- Shuts the hatch through which a robot's motor is plugged in, on top of a cast motor cover.
- Hatch: 116 mm across, in a flat top 140 mm wide.
- Four M4 threads on a 126 mm circle, at 45° to the cover's sides.
- A corrugated cable conduit slides over the lid whenever the arm moves, so nothing may catch it.
- Coolant splash and chips from above; the joint gets liquid gasket.
- Opened only for service, with hand tools.
- 400 a year.

A plain disc does this job. It is laser cut from 5052 aluminium, which resists coolant and needs no tool.

At 138 mm across it stays 1 mm inside the edge of the cover's top, so there is no overhang for the conduit to hook on. It overlaps the hatch by 11 mm all round, enough for a band of gasket with the screws in the middle of it. The four 4.5 mm holes sit 6 mm from the edge.

The thickness is 4 mm. Neighbouring screws are 89 mm apart, and a thin sheet would bow up between them and open the joint.

The holes are plain, for button-head screws. Their round heads are only 2.2 mm high, and the conduit rides over them. Tumbling takes the sharp edge off the disc before it is painted.

CAD program (FreeCAD, mm):

```python
"""Motor cover lid."""

import math

import FreeCAD as App
import Part
from FreeCAD import Vector

CLEAR = {3: 3.4, 4: 4.5, 5: 5.5, 6: 6.6, 8: 9, 10: 11, 16: 18}
COVER_1_LID = 138
CAP_THICK = 4
CAP_RIM = 6


def circle_of(pcd, count, start=0):
    angles = [math.radians(start + 360 * k / count) for k in range(count)]
    return [Vector(pcd / 2 * math.cos(a), pcd / 2 * math.sin(a), 0) for a in angles]


def rod(d, z0, z1):
    return Part.makeCylinder(d / 2, z1 - z0, Vector(0, 0, z0))


def cap_holes(d):
    return circle_of(d - 2 * CAP_RIM, 4, 45)


def pierce(shape, places, d, thick):
    return shape.cut([rod(d, -thick - 1, thick + 1).translated(p) for p in places])


def round_cap(d):
    cap = Part.makeCylinder(d / 2, CAP_THICK)
    return pierce(cap, cap_holes(d), CLEAR[4], CAP_THICK)


def make_motor_cover_lid():
    return round_cap(COVER_1_LID)


result = make_motor_cover_lid()
Part.show(result)
```
